Background: a belt drives the sweep of a painting robot. This plate hangs the gear motor under the end of the sweep's beam, with the drive shaft beyond the beam's end.

Datum: the drive shaft's axis, x along the beam.

- The gearbox is 80 mm square and has M6 threads at ±27 mm both ways. Its 28 mm spigot stands 18 mm high, passes through the plate, and must enter the bearing block above by at least 6 mm.
- The same four screws hold the bearing block.
- The beam has M6 threads at x 80, 195 and 310 mm, y ±49 mm, with 18 mm spacers below them.
- A post of the frame stands at x 395 mm.
- The gear motor weighs 6.8 kg. Its motor reaches to x 325 mm. A rail of the frame runs below it, 2 mm under the gearbox and 3 mm under the motor.
- The belt pulls toward the beam with 1,070 N when set tight, and with up to 1,800 N when the sweep is driven against its end stop, 67 mm above the plate.
- Outdoors. 30 a year.

The belt's pull, not the motor's weight, loads this plate. It acts about 72 mm above the plate's middle, so the moment is at most 1,800 × 0.072 = 130 N·m. I use 10 mm S235 steel, 126 mm wide. At the first pair of beam screws, less their holes, the modulus is 1,880 mm³ and the stress 69 MPa.

Ten millimetres also lets the spigot enter the bearing block by 8 mm. The plate's own hole is 29 mm, so the spigot centres on the block alone and the plate cannot fight it.

The plate is 380 mm long, from 50 mm beyond the shaft to 20 mm past the last screws, and ends 65 mm short of the post. It is milled from flat stock, with ten 6.6 mm holes and 8 mm corners, then zinc-plated.

At 1,070 N, bending may tilt the shaft by up to about 0.2°. That is an estimate to be tested with the belt tight.

The same tilt lowers the motor's far end, 290 mm from the bearing block. At 1,800 N an aluminium plate of this size may tilt by 0.8° and let the motor sink by nearly 4 mm, so it can strike the rail 3 mm below. That is why the plate is steel: it is three times as stiff, and the motor sinks by a third as much, less than 1.5 mm. The plate weighs 3.7 kg, 2.4 kg more than in aluminium.

The model, in OpenSCAD:

```openscad
// Motor plate. Origin on the drive shaft.

$fn = 96;

BEAM_W = 120;
BEAM_BOLT_Y = 49;
DRIVE_X = -1265;
MOTOR_PLATE_T = 10;  // S235 steel, zinc-plated; in aluminium the motor could sink onto the rail below
MOTOR_SPACERS = [-1185, -1070, -955];
GEAR_BOLT = 27;
BLOCK_BORE = 28;
CLEAR_6 = 6.6;
CORNER_R = 8;

x0 = -50;
x1 = MOTOR_SPACERS[2] - DRIVE_X + 20;

module outline() {
    translate([x0, -(BEAM_W + 6) / 2])
        offset(r = CORNER_R) offset(delta = -CORNER_R)
            square([x1 - x0, BEAM_W + 6]);
}

module plate() {
    linear_extrude(MOTOR_PLATE_T)
        difference() {
            outline();
            circle(r = BLOCK_BORE / 2 + 0.5);
            for (x = [-GEAR_BOLT, GEAR_BOLT], y = [-GEAR_BOLT, GEAR_BOLT])
                translate([x, y]) circle(d = CLEAR_6);
            for (x = MOTOR_SPACERS, s = [-1, 1])
                translate([x - DRIVE_X, s * BEAM_BOLT_Y]) circle(d = CLEAR_6);
        }
}

plate();
```
